We need the iron sheet for a servo motor's stator, 5.5 million a year. The finished stack is 55 mm long.

Datum: the motor's axis, angles from +X.
- Outside: a hot aluminium housing with a bore of 76 H6 shrinks on. The stack must stay at least 0.08 mm tight when cold.
- Clocking: a 3 mm pin in the housing reaches in to radius 36 at 90°, and slides into the stack from its rear end in assembly.
- Inside: a ten-pole rotor, 41 mm across, with 0.5 mm of air round it. The field in the gap peaks at 0.9 T and alternates at 250 Hz.
- Winding: twelve coils, one per tooth, the first at 0°, each of 32 turns of 0.9 mm wire, at most 0.99 over the enamel. A 2.0 mm needle lays them from the bore, over 0.25 mm film.
- End insulators: 1.6 mm pegs at radius 35.3, at 0°, 120° and 240°.

Peak torque is 7.16 N m.

At 250 Hz, thin sheet keeps eddy losses down. I use 0.5 mm M400-50A, 110 to a stack, stamped in a progressive die. The strip carries bonding varnish, so a pack cures into one block.

The ring is closed, which keeps the 42 mm bore round. The needle therefore works through the slot mouths; at 3 mm they leave it 0.5 a side before the film.

A tooth gathers 0.9 × 21/5 × 2 sin 75° = 7.3 T·mm of flux. At 5.4 mm wide it runs at about 1.35 T. The yoke carries half of that each way, so its 3.07 mm behind the slots is enough.

Flux parts behind each tooth, so the yoke is least loaded there. That is where I put the three 1.8 mm peg holes and the 3.2 mm pin notch.

The outside is 76.1 +0.09/0, at least 0.081 tight in the largest bore. The die is cut at the low limit, since wear makes the blank grow.

The model, in build123d:

```python
"""Stator lamination. A closed ring, which a needle winds through the slots' mouths."""

import math
from build123d import *

FRAME = 80
TEETH = 12
SHEET = 0.5
STATOR_D, STATOR_GRIP, STATOR_BORE = 76, 0.1, 42
PIN_D = 3
PIN_L = 4
PIN_PLAY = 0.2
TOOTH_W, SLOT_FROM, SLOT_TO, SLOT_MOUTH, SLOT_R, LIP_R = 5.4, 22.2, 33.8, 3, 0.4, 0.25
PEGS, PEG_R, PEG_HOLE = 3, 35.3, 1.8


def tan(degrees):
    return math.tan(math.radians(degrees))


def polar(radius, degrees):
    return radius * math.cos(math.radians(degrees)), radius * math.sin(math.radians(degrees))


def outline(*corners, plane=Plane.XZ):
    """A closed outline through (a, b) or (a, b, corner radius)."""
    with BuildSketch() as flat:
        with BuildLine():
            Polyline(*[c[:2] for c in corners], close=True)
        make_face()
        for a, b, radius in (c for c in corners if len(c) == 3):
            fillet(flat.vertices().sort_by_distance((a, b, 0))[0], radius)
    return plane * flat.sketch


def across_slot(side):
    """The same corners on the far side of the slot between the tooth on +X and the next one, in reverse."""
    cos, sin = polar(1, 360 / TEETH)
    return [(u * cos + v * sin, u * sin - v * cos, *r) for u, v, *r in reversed(side)]


def on_mouth(u, inset=0):
    """A point on the side of the slot's mouth."""
    return u, u * tan(180 / TEETH) - (SLOT_MOUTH / 2 - inset) / polar(1, 180 / TEETH)[0]


def slot_corners(bore_reach):
    """Corners of the slot between the tooth on +X and the next one; its mouth runs in to bore_reach."""
    side = [on_mouth(bore_reach), (*on_mouth(SLOT_FROM), LIP_R), (SLOT_FROM, TOOTH_W / 2, SLOT_R), (SLOT_TO, TOOTH_W / 2, SLOT_R)]
    return [*side, (SLOT_TO, SLOT_TO * tan(180 / TEETH), SLOT_R), *across_slot(side)]


def pin_notch():
    """It lies behind the top tooth, where the yoke carries least flux, and runs the length of the stack as a keyway."""
    with BuildSketch() as notch:
        with Locations((0, FRAME / 2 - PIN_L - 0.1)):
            RectangleRounded(PIN_D + PIN_PLAY, 2.6, 0.3, align=(Align.CENTER, Align.MIN))
    return notch.sketch


with BuildPart() as lamination:
    with BuildSketch():
        Circle((STATOR_D + STATOR_GRIP) / 2)
        Circle(STATOR_BORE / 2, mode=Mode.SUBTRACT)
        with PolarLocations(0, TEETH):
            add(outline(*slot_corners(STATOR_BORE / 2 - 2), plane=Plane.XY), mode=Mode.SUBTRACT)
        with PolarLocations(PEG_R, PEGS):
            Circle(PEG_HOLE / 2, mode=Mode.SUBTRACT)
        add(pin_notch(), mode=Mode.SUBTRACT)
    extrude(amount=SHEET)

result = lamination.part
```
